- Closes the left side of a wafer dryer's wet room. Behind it are heater wiring and the door lock's key release, so it may come off only with a tool.
- Heights are from the bench, depths from the plinth's front plane.
- It lies on the steel frame; from there to the cabinet's outer face is 10 mm.
- Two posts have M5 threads at depths 122 and 640 mm, each at heights 95 and 455 mm. The screws are 16 mm long, with heads 9.5 mm wide and 2.75 mm high.
- Below is the plinth, up to height 55 mm; above is the hood, from 511 mm.
- The front panel's back face is at depth 20.3 mm at height 55 mm, and leans back 10°.
- The cabinet's rear plane is at depth 660 mm.
- A bowl heated to 60 °C stands inside. Splashes are possible; no rust or particles.
- 120 a year.

A flat cover for a damp clean-room machine can be plain polypropylene sheet, routed to outline. It is 10 mm thick, which brings it flush with the cabinet.

The front edge leans back 10° and lies against the back of the front panel, which hides it. Top and bottom edges stop 0.5 mm short of hood and plinth, so the panel can be taken off without moving either.

Warmth sets the screw holes. Polypropylene grows about 0.13 mm per metre and kelvin more than steel; over the 518 mm between the posts that is 0.7 mm for every 10 K. Holes of 7 mm give each M5 screw 1 mm of play all round. Close holes would make the panel bow.

Each hole has a 12 mm counterbore, 3.5 mm deep. It sinks the head 0.75 mm below the surface and leaves the head room to shift with the sheet. 6.5 mm of plastic remains under it.

The model, in build123d:

```python
"""Left panel."""

from math import cos, radians, tan
from build123d import *

DEPTH = 660
SKIN, FRONT_T = 10, 20
PLINTH_TOP = 55
SEAM_Z = 511
SEAM_GAP = 0.5
TILT = 10
BACK = DEPTH - SKIN
TUBE = 20
FRAME_Y = 112
POST_Y = (FRAME_Y + TUBE / 2, BACK - TUBE / 2)
SIDE_SCREW_Z = (95, 455)
PANEL_HOLE, PANEL_BORE, PANEL_SINK = 7, 12, 3.5  # wide holes let the polypropylene grow
UP = (0, 0, 1)
RIGHT = (1, 0, 0)
LEFT = (-1, 0, 0)
STANDING = (Align.CENTER, Align.CENTER, Align.MIN)


def at(point, way=UP):
    """A place at point whose z runs along way."""
    return Plane(origin=point, z_dir=way).location


def outline(points, plane=Plane.XY):
    with BuildSketch(plane) as sketch:
        with BuildLine():
            Polyline(*points, close=True)
        make_face()
    return sketch.sketch


def drill(points, way, d, depth):
    with Locations(*[at(p, way) for p in points]):
        Cylinder(d / 2, depth, align=STANDING, mode=Mode.SUBTRACT)


def panel_holes(points, way):
    drill(points, way, PANEL_HOLE, SKIN)
    drill(points, way, PANEL_BORE, PANEL_SINK)


side = -1

low, high = PLINTH_TOP + SEAM_GAP, SEAM_Z - SEAM_GAP
front = [(FRONT_T / cos(radians(TILT)) + (z - PLINTH_TOP) * tan(radians(TILT)), z) for z in (high, low)]
with BuildPart() as piece:
    extrude(outline([*front, (DEPTH, low), (DEPTH, high)], Plane.YZ), SKIN, dir=RIGHT)
    panel_holes([(SKIN, y, z) for y in POST_Y for z in SIDE_SCREW_Z], LEFT)
    if side < 0:
        mirror(about=Plane.YZ, mode=Mode.REPLACE)

result = piece.part
```
